- One of two folding blades on a toy quadcopter's clockwise rotors (seen from above).
- Datum: the hinge pin's axis, 5.5 mm from the rotor axis; z 0 is 0.1 mm above the hub's plate.
- Pin: 3.0 mm across. A cap closes over it at z 2.1.
- A block on the hub has its face 3.2 mm inboard of the pin. The blade swings at least 90° each way to fold, and runs free so that spin straightens it.
- A guard stands 57 mm from the rotor axis.
- Duty: 0.2 N of lift at 8,600 rpm from a shaft torque of 3.4 mN m for the pair. A fresh battery gives 9,300 rpm.
- It hits walls, grass and fingers.
- 800,000 a year.

Polypropylene suits a blade that strikes things: it bends and springs back. It is injection moulded, with the parting on the blade's mean surface, so the twist needs no slide.

The blade ends 53 mm from the rotor axis, 4 mm short of the guard. Pitch falls from 21° at the widest chord, 13.3 mm (12.4 mm seen from above), to 13° at the tip, where the air comes faster. The edges run straight to a rounded tip and keep a land of 0.55 mm, which fills in the mould and is kinder to fingers than a sharp edge.

The root is a flat plate 1.9 mm thick, so it turns freely under the cap. Its 3.2 mm eye leaves 1.2 mm of wall on each side. At 9,300 rpm a blade of about 0.36 g pulls outward with some 9 N, so the eye sees 9 / (2 × 1.2 × 1.9) = 2 MPa.

The part in FreeCAD (millimetres):

```python
"""Blade A."""

import math

import FreeCAD as App
import Part
from FreeCAD import Vector

BLADE_ROOT_T = 1.9
BLADE_PIN_D = 3
BLADE_EYE_R = 2.8
BLADE = [(3.5, 2.4, -2.9, 10, 1, 0.8), (8, 4.4, -6.5, 18.5, 1.1, 0.6), (12.5, 4.9, -7.5, 21, 1.1, 0.5), (47.5, 2.3, -3.3, 13, 0.85, 0.2)]
BLADE_TIP_R = 2.7
BLADE_EDGE = 0.55  # land at the edges


def on_side(points, side):
    return [(x, side * y, *r) for x, y, *r in points]


def corners(points):
    """Each corner with its radius and the directions into and out of it."""
    at = [Vector(p[0], p[1], 0) for p in points]
    return [(p, points[k][2] if len(points[k]) > 2 else 0, (p - at[k - 1]).normalize(), (at[(k + 1) % len(at)] - p).normalize()) for k, p in enumerate(at)]


def outline(points, z=0):
    """A wire through (x, y) or (x, y, corner radius) at height z."""
    ends, edges = [], []
    for p, r, a, b in corners(points):
        p, half = p + Vector(0, 0, z), a.getAngle(b) / 2
        reach = r * math.tan(half)
        middle = p + (b - a).normalize() * (r * (1 / math.cos(half) - 1)) if r else None
        ends.append((p - a * reach, middle, p + b * reach))
    for (start, middle, end), after in zip(ends, ends[1:] + ends[:1]):
        if middle is not None:
            edges.append(Part.Arc(start, middle, end).toShape())
        edges.append(Part.LineSegment(end, after[0]).toShape())
    return Part.Wire(edges)


def prism(points, z0, z1):
    """The outline at z0, drawn to z1."""
    return Part.Face(outline(points, z0)).extrude(Vector(0, 0, z1 - z0))


def blade_line(row, y):
    """Height of the blade's mean line at y."""
    _, lead, trail, pitch, _, z = row
    return z + y * math.tan(math.radians(pitch)) + 0.16 * (lead - y) * (y - trail) / (lead - trail)


def blade_loft(section):
    """A solid through section(row): the root flares in a curve, and from the widest chord on both edges run straight to the tip."""
    straight = [tuple(a + (b - a) * k / 3 for a, b in zip(*BLADE[-2:])) for k in range(4)]
    root = Part.makeLoft([section(row) for row in BLADE[:-1]], True, False, False, 8)
    outer = Part.makeLoft([section(row) for row in straight], True, False, False, 8)
    return root.fuse(outer).removeSplitter()


hand = -1


def section(row):
    x, lead, trail, _, t, _ = row
    upper, lower = ([Vector(x, hand * y, blade_line(row, y) + s * h / 2) for y, h in ((trail, BLADE_EDGE), ((lead + trail) / 2, t), (lead, BLADE_EDGE))] for s in (1, -1))
    return Part.Wire([
        Part.Arc(*upper).toShape(),
        Part.LineSegment(upper[2], lower[2]).toShape(),
        Part.Arc(*lower[::-1]).toShape(),
        Part.LineSegment(lower[0], upper[0]).toShape(),
    ])


tip, lead, trail = BLADE[-1][:3]
blade = blade_loft(section)
blade = blade.common(prism(on_side([(0, trail - 9), (tip - 0.1, trail + 0.1, BLADE_TIP_R), (tip - 0.1, lead - 0.1, BLADE_TIP_R), (0, lead + 7)], hand), -5, 5))
blade = blade.fuse(prism([(-BLADE_EYE_R, -BLADE_EYE_R, 2.7), (3.2, -BLADE_EYE_R), (7.8, -1.9, 1.6), (7.8, 1.9, 1.6), (3.2, BLADE_EYE_R), (-BLADE_EYE_R, BLADE_EYE_R, 2.7)], 0, BLADE_ROOT_T)).removeSplitter()
blade = blade.cut(Part.makeCylinder((BLADE_PIN_D + 0.2) / 2, 4, Vector(0, 0, -1)))

result = blade
Part.show(result)
```
